Each drive of a surveying instrument has a slip clutch: a gear wheel is gripped between two cork sheets on a hub. This part passes the spring's force to the outer sheet.

- Cork sheet: 44 mm outside, 32.3 mm inside
- Wave spring on the other side: 42 × 32.2 mm, three waves, 150 N
- Hub: 32 mm diameter, with a lengthwise keyway 4 mm wide whose flat floor lies 14.5 mm from the axis; from 0.5 mm beyond the cork, a thread relief narrows the hub to 30.5 mm
- The clutch slips at 0.7 N m, shared equally by both sheets, so this part must not turn on the hub
- It must slide freely along the hub as the cork wears
- Axial room: 1.3 mm
- Greased
- 4,000 a year

The cork needs a flat face of its own size, so the part is a ring of 44 × 32.3 mm. It is 1 mm thick, within the 1.3 mm allowed, and spreads the push of three waves over the sheet.

Half the slip torque, 0.35 N m, has to reach the hub. A tongue on the inner edge enters the keyway. Without it the ring would turn with the wheel, and only one cork face would grip. The tongue is 3.5 mm wide in the 4 mm slot, so it slides, and ends 0.3 mm above the slot's floor. It carries 350 / 15.5 = 23 N on roughly 0.33 mm² of edge, since the thread relief takes away half of the contact. That is about 70 MPa, which 304 stainless takes easily.

A flat outline like this is laser cut from sheet. At 4,000 a year a press tool wouldn't pay.

CAD program (OpenSCAD, mm):

```openscad
// Pressure washer.

$fn = 192;

HUB_D = 32;
CLUTCH_D = 44;
WASHER_T = 1;
KEYWAY_W = 4;
KEYWAY_FLOOR = 14.5;

module oblong(width, height, radius) {
    offset(r = radius)
        square([width - 2 * radius, height - 2 * radius], center = true);
}

module ring(outer, inner) {
    difference() {
        circle(d = outer);
        circle(d = inner);
    }
}

linear_extrude(height = WASHER_T)
    union() {
        ring(CLUTCH_D, HUB_D + 0.3);
        translate([KEYWAY_FLOOR + 1.8, 0])
            oblong(3, KEYWAY_W - 0.5, 0.4);
    }
```
